A camera head tilts in a fork. A motor drives one side; your part is the stub axle on the other, and the cameras' leads pass through it.

Measure outward along the tilt axis from the head's centre.

- Head: a round recess of 20.7 mm diameter with its floor at 15.4 mm, and two M2 threads in the floor, 4.3 mm each side of the axis. The screws' heads are 3.8 mm across.
- Fork: inner face at 21.5 mm, which the head must not rub.
- Bearing: 15 x 21 x 4 mm, from 21.5 to 25.5 mm. Its inner ring is 16.8 mm outside; nothing that turns with the head may touch the outer ring.
- Leads: two of 1.2 mm, through a rubber bush that fits a 4 mm hole and has a 4.7 mm flange.

It carries about 3 N at most, but any wobble shows in the picture. Keep it light. One per aircraft, 200 a year.

Wobble is the enemy, so the seat, shoulder and journal should be true to one axis. That makes it a turned part, in aluminium for weight.

The flange is 20.7 mm g6 and centres the hub in the head's recess. The head's designer is asked to bore that recess to 20.7 mm H7, which leaves 0.02 mm a side at most. A 20.5 mm flange would have 0.1 mm a side, too loose to centre it, since the screws have the same play in their holes. The motor's 20.5 mm rotor also has 0.1 mm a side, in its own 20.7 mm recess across the head; together they would let the journal sit 0.2 mm off the motor's axis and wobble as the head tilts. This hub can't cure the motor's half, so the head's designer is also asked to bore the motor's recess down to its 20.5 mm rotor, with 0.02 mm a side at most, and in line with this one. The flange ends at 20.8 mm, 0.7 mm short of the fork. A narrower step of 16.6 mm carries on to the bearing, so it touches only the 16.8 mm inner ring.

The journal is 15.01 mm for a light press and runs the bearing's full 4 mm. Inside, a 13 mm bore leaves a 1 mm wall there and gives the screw heads room, since they reach 6.2 mm from the axis.

The floor of that bore is a 1.5 mm web. It has the 4 mm hole for the bush in its centre and two 2.2 mm holes for the screws, whose heads just clear the bush's flange. The screw holes are drilled in a jig after turning.

CAD program (OpenSCAD, mm):

```openscad
// Idle hub. Its z runs outward along the pitch axis.

$fn = 96;

FLANGE_D = 20.7;  // g6: centres the hub in the head's recess, bored to H7
GM_BORE = 4;
IDLE_SEAT = 15.4;
IDLE_SCREW = 4.3;
IDLE_HOLE = 2.2;
IDLE_WEB = 1.5;
POD_IN = 21.5;
IDLE_BEARING = [15, 21, 4];  // 6702
IDLE_BORE = 13;
eps = 0.01;

r = FLANGE_D / 2;
journal = (IDLE_BEARING[0] + 0.01) / 2;
end = POD_IN + IDLE_BEARING[2];

// The half section (radius, z) of a round piece.
module turned(profile) {
    rotate_extrude() polygon(profile);
}

module hub() {
    difference() {
        turned([
            [GM_BORE / 2, IDLE_SEAT],
            [r, IDLE_SEAT],
            [r, POD_IN - 0.7],
            [8.3, POD_IN - 0.7],
            [8.3, POD_IN],
            [journal, POD_IN],
            [journal, end - 0.3],
            [journal - 0.3, end],
            [IDLE_BORE / 2, end],
            [IDLE_BORE / 2, IDLE_SEAT + IDLE_WEB],
            [GM_BORE / 2, IDLE_SEAT + IDLE_WEB]
        ]);
        for (y = [IDLE_SCREW, -IDLE_SCREW])
            translate([0, y, IDLE_SEAT - eps])
                cylinder(d = IDLE_HOLE, h = IDLE_WEB + 2 * eps);
    }
}

hub();
```
